This skin closes the upper side of one half of a carrier's gull-wing front axle. Measure from the axle's rocking pin, outward and up. The skin lies between two upright 4 mm faces 122 mm apart, whose upper edges run level at 165 mm up, climb from 65 mm out to 630 mm out, and run level again at 578 mm up. A 3 mm web stands on the centre line. At 920 mm out is a steering housing 230.4 mm across. The lower skin's underside is 255 mm below this skin's top at the middle, and 190 mm below it at 190 mm out. A wheel pushes up with 10.7 kN at 920 mm on a bump. A bracket bolts on with four M6 screws at 652 and 722 mm out, 45 mm either side, and leads pass up through a 50 mm grommet at 676 mm. Four a year.

The skin is the compression flange of a box beam. On a bump the moment at the middle is 10.7 kN × 0.92 m = 9.8 kN m. Over a depth of 252 mm that is 39 kN, and a strip 122 x 3 mm carries it at 107 MPa. The worst place is 190 mm out, where the box is shallower: 10.7 kN × 0.73 m = 7.8 kN m over 187 mm is 42 kN, which makes 52 kN along the 36° slope, and 141 MPa. At the bends the thrust changes direction and pushes the middle of the strip aside, so there the faces must help. At the inner bend both are uncut and 255 mm deep, and carry the whole 9.1 kN m at 106 MPa. S235 is enough.

It is one laser-cut strip with two bends of 36°, so no weld crosses the flange where the axle changes direction. It has no side flanges, because its edges are welded straight to the faces. The inner end starts 1.5 mm from the centre line, against the web. The outer end is cut to the housing's radius, so the weld follows it across 115 mm of the 122 mm width. The last 3 mm at each edge is square, and the weld fills a gap of up to 2 mm there.

The bracket's holes take clinch nuts, since the box is shut once welded. The grommet's 50 mm hole lies between them.

The part in build123d (millimetres):

```python
"""Axle top. x runs outward from the axle's centre line and z up from the ground; the rocking pin is at z = 370."""

from math import radians, sin, sqrt, tan
from build123d import *

UP = (0, 0, 1)
DOWN = (0, 0, -1)
SHEET, SHEET_BEND = 3, 4
PLATE = 4
CLINCH_D = 8.7  # hole for a self-clinching nut M6
TRACK = 1840
PORT_D = 50
AXLE_W = 130
AXLE_TOP = 948
AXLE_BACK = [(SHEET / 2, 535), (65, 535), (630, AXLE_TOP)]
AXLE_PORT_X = 676
BRACKET_X = 760
BRACKET_T = 8
COLLAR_D = 222
SHROUD_BORE = COLLAR_D + 0.4
SHROUD_D = SHROUD_BORE + 2 * PLATE


def spot(x, y, z, way=UP):
    """Where a screw's head bears, and the way that the head faces."""
    return Location(Plane((x, y, z), z_dir=way))


def grid(xs, ys, z, way=UP):
    return [spot(x, y, z, way) for x in xs for y in ys]


def both(v, about=0):
    return (about - v, about + v)


BRACKET_SCREWS = grid((AXLE_PORT_X - 24, BRACKET_X - 38), both(45), AXLE_TOP + BRACKET_T)


def rounded_face(corners):
    ends = []
    for (before, _), (corner, radius), (after, _) in zip(corners[-1:] + corners, corners, corners[1:] + corners[:1]):
        a, b = (before - corner).normalized(), (after - corner).normalized()
        half = radians(a.get_angle(b)) / 2
        ends.append((corner + a * (radius / tan(half)), corner + (a + b).normalized() * (radius / sin(half) - radius), corner + b * (radius / tan(half))) if radius else (corner,))
    edges = []
    for this, following in zip(ends, ends[1:] + ends[:1]):
        if len(this) == 3:
            edges.append(Edge.make_three_point_arc(*this))
        if (following[0] - this[-1]).length > 1e-6:
            edges.append(Edge.make_line(this[-1], following[0]))
    return Face(Wire(edges))


def holes(d, spots, depth=14):
    with Locations(*spots):
        Hole(d / 2, depth)


def folded(thick, radius, toward, *panels):
    """Sheet metal. Panels are corners (x, y, z) or (x, y, z, radius) on one face of the sheet; the metal lies on the side
    of the first panel that toward points to, and each further panel is bent off an edge that it shares with an earlier one."""
    panels = [[(Vector(*c[:3]), c[3] if len(c) > 3 else 0) for c in p] for p in panels]
    edge = lambda p, k: (p[k][0], (p[(k + 1) % len(p)][0] - p[k][0]).normalized())
    normal = lambda p: sum(((a - p[0][0]).cross(b - p[0][0]) for (a, _), (b, _) in zip(p, p[1:])), Vector()).normalized()

    def shared(p, q):
        for a in range(len(p)):
            for b in range(len(q)):
                start, way = edge(p, a)
                ends = [q[b][0] - start, q[(b + 1) % len(q)][0] - start]
                reach = sorted(e.dot(way) for e in ends)
                if all(e.cross(way).length < 1e-4 for e in ends) and min(reach[1], (p[(a + 1) % len(p)][0] - start).length) - max(reach[0], 0) > 1:
                    return a, b

    if normal(panels[0]).dot(Vector(toward)) < 0:
        panels[0].reverse()
    setback, bends = [[0] * len(p) for p in panels], []
    for j, child in enumerate(panels[1:], 1):
        i = next(i for i in range(j) if shared(panels[i], child))
        a, b = shared(panels[i], child)
        if edge(panels[i], a)[1].dot(edge(child, b)[1]) > 0:
            child.reverse()
            a, b = shared(panels[i], child)
        angle = normal(panels[i]).get_angle(normal(child))
        inner = normal(panels[i]).cross(normal(child)).dot(edge(panels[i], a)[1]) > 0
        setback[i][a] = setback[j][b] = (radius if inner else radius + thick) * tan(radians(angle / 2))
        bends.append((i, a, j, b, angle, inner))
    flats = []
    for p, back in zip(panels, setback):
        inward = [normal(p).cross(edge(p, k)[1]) for k in range(len(p))]
        flats.append([])
        for k, (corner, r) in enumerate(p):
            c = inward[k - 1].dot(inward[k])
            flats[-1].append((corner + (inward[k - 1] * (back[k - 1] - back[k] * c) + inward[k] * (back[k] - back[k - 1] * c)) / (1 - c * c), r))
    solids = [Solid.extrude(rounded_face(f), normal(p) * thick) for f, p in zip(flats, panels)]
    for i, a, j, b, angle, inner in bends:
        (start, way), up = edge(flats[i], a), normal(panels[i])
        along = lambda f, k: (f[k % len(f)][0] - start).dot(way)
        relief = lambda k: 1 if setback[i][k % len(setback[i])] else 0  # where two bends meet
        low, high = max(relief(a - 1), along(flats[j], b + 1)), min(along(flats[i], a + 1) - relief(a + 1), along(flats[j], b))
        section = rounded_face([(start + way * s + up * t, 0) for s, t in ((low, 0), (high, 0), (high, thick), (low, thick))])
        solids.append(Solid.revolve(section, angle, Axis(start - up * radius, way) if inner else Axis(start + up * (radius + thick), -way)))
    add(solids)


def strip(path, half, axis):
    """The panels of a strip that follows a path of corners; it is 2 x half wide along x or y."""
    at = lambda c, w: (w, c[0], c[1]) if axis == "x" else (c[0], w, c[1])
    return [[at(a, -half), at(b, -half), at(b, half), at(a, half)] for a, b in zip(path, path[1:])]


SHROUD_MEETS = TRACK / 2 - sqrt((SHROUD_D / 2) ** 2 - (AXLE_W / 2 - PLATE) ** 2)

with BuildPart() as part:
    folded(SHEET, SHEET_BEND, DOWN, *strip([*AXLE_BACK, (SHROUD_MEETS - 2, AXLE_TOP)], AXLE_W / 2 - PLATE, "y"))
    holes(SHROUD_D, [Pos(TRACK / 2, 0, AXLE_TOP)])
    holes(PORT_D, [Pos(AXLE_PORT_X, 0, AXLE_TOP)])
    holes(CLINCH_D, BRACKET_SCREWS)

result = part.part
```
